Inside a drone motor, two 6900 bearings (10 x 22 x 6 mm) sit in one straight bore of 22.03 mm, with 12 mm between their facing sides. Their outer rings need something to hold them apart.

A wave spring, 18 mm inside and 21.7 outside, shares that gap. Pressed to 1 mm it gives the 30 N that preloads the bearings while their retaining compound sets. In case the compound ever lets go, allow for the rotor's full thrust of 110 N here. A 13 mm sleeve turns at up to 5,600 rpm through the middle and must stay clear. The yearly number is 120.

With the spring at 1 mm, 11 mm of the gap remains, and that is the ring's length. It decides the preload: at 20 N/mm, a ring 0.1 mm too long adds 2 N.

Outside, 21.9 mm slides freely into the 22.03 mm bore. Inside, 19 mm leaves 3 mm all round the turning sleeve. The 1.45 mm wall still bears on an outer ring at one end and on the spring at the other.

The section is 93 mm², so even 110 N makes only 1.2 MPa. Strength therefore doesn't call for steel, and I turn the ring from 6061 tube to save mass. The edges have 0.3 mm chamfers, so that no burr tilts a bearing.

The part in build123d (millimetres):

```python
"""Outer spacer."""

from build123d import *

BEARING_W = 6
BEARINGS_Z = (3, 21)
PRELOAD_T = 1  # a wave spring at this height parts the outer rings with 30 N while their retaining compound sets
OUTER_SPACER = (21.9, 19)
UP = (Align.CENTER, Align.CENTER, Align.MIN)


def ring(outside, bore, height, edge=0):
    with BuildPart() as part:
        Cylinder(outside / 2, height, align=UP)
        Cylinder(bore / 2, height, align=UP, mode=Mode.SUBTRACT)
        if edge:
            chamfer(part.edges().filter_by(GeomType.CIRCLE), edge)
    return part.part


SPACER_H = BEARINGS_Z[1] - BEARINGS_Z[0] - BEARING_W

result = ring(*OUTER_SPACER, SPACER_H - PRELOAD_T, 0.3)
```
